A servo's motor stands with its metal end just above a circuit board, and bare solder lies between them. Something must keep the two apart electrically.
- The motor is 11 mm across, with a 0.3 mm chamfer round its flat end. That end is 0.35 mm above the board, and some of the gap must stay air. The pocket round it is 11.38 mm across there.
- Eight pins pass from motor to board. From the motor's axis, three of 0.6 mm stand at y = 3.4, x = -3, 0 and 3. Five of 0.4 mm stand at y = -3.8, spaced 1.27 mm about x = 0.
- It goes on before the motor is fitted and must stay there while the motor is handled.
- Up to 12 V, when the motor brakes; the controller cuts the motor back when the board reaches 85 °C.

At 12 V almost any film insulates; what matters is that solder points don't pierce it and that it fits the gap. I choose polyester film, 0.2 mm thick, which leaves 0.15 mm of air above the board. It is self-adhesive, so it stays on the motor without a fastener.

The disc is 11 mm across, the same as the motor, so it covers the end and its chamfer without touching the pocket round it.

The holes are 0.1 mm larger than the pins: 0.7 mm for the three thick ones and 0.5 mm for the five thin ones. The film slides over them and still covers the metal close to each pin. Between the small holes 0.77 mm of film remains. Holes of this size are too small for a steel-rule die, so the film is cut by laser.

The model, in CadQuery:

```python
"""Motor insulator. Self-adhesive film that keeps the motor's can off the board's tracks, rings and solder."""

import cadquery as cq

MOTOR_D = 11
PHASE_PINS = [(x, 3.4) for x in (-3, 0, 3)]
HALL_PINS = [(1.27 * k, -3.8) for k in range(-2, 3)]
PHASE_PIN_D = 0.6
HALL_PIN_D = 0.4
FILM_T = 0.2
FILM_HOLE_PLAY = 0.1


def motor_pins():
    """Diameters of the motor's pins, each with their places from its axis."""
    return [(PHASE_PIN_D, PHASE_PINS), (HALL_PIN_D, HALL_PINS)]


film = cq.Workplane("XY").circle(MOTOR_D / 2).extrude(FILM_T)
for d, places in motor_pins():
    film = (
        film.faces(">Z")
        .workplane(origin=(0, 0, 0))
        .pushPoints(places)
        .hole(d + FILM_HOLE_PLAY)
    )

result = film
```
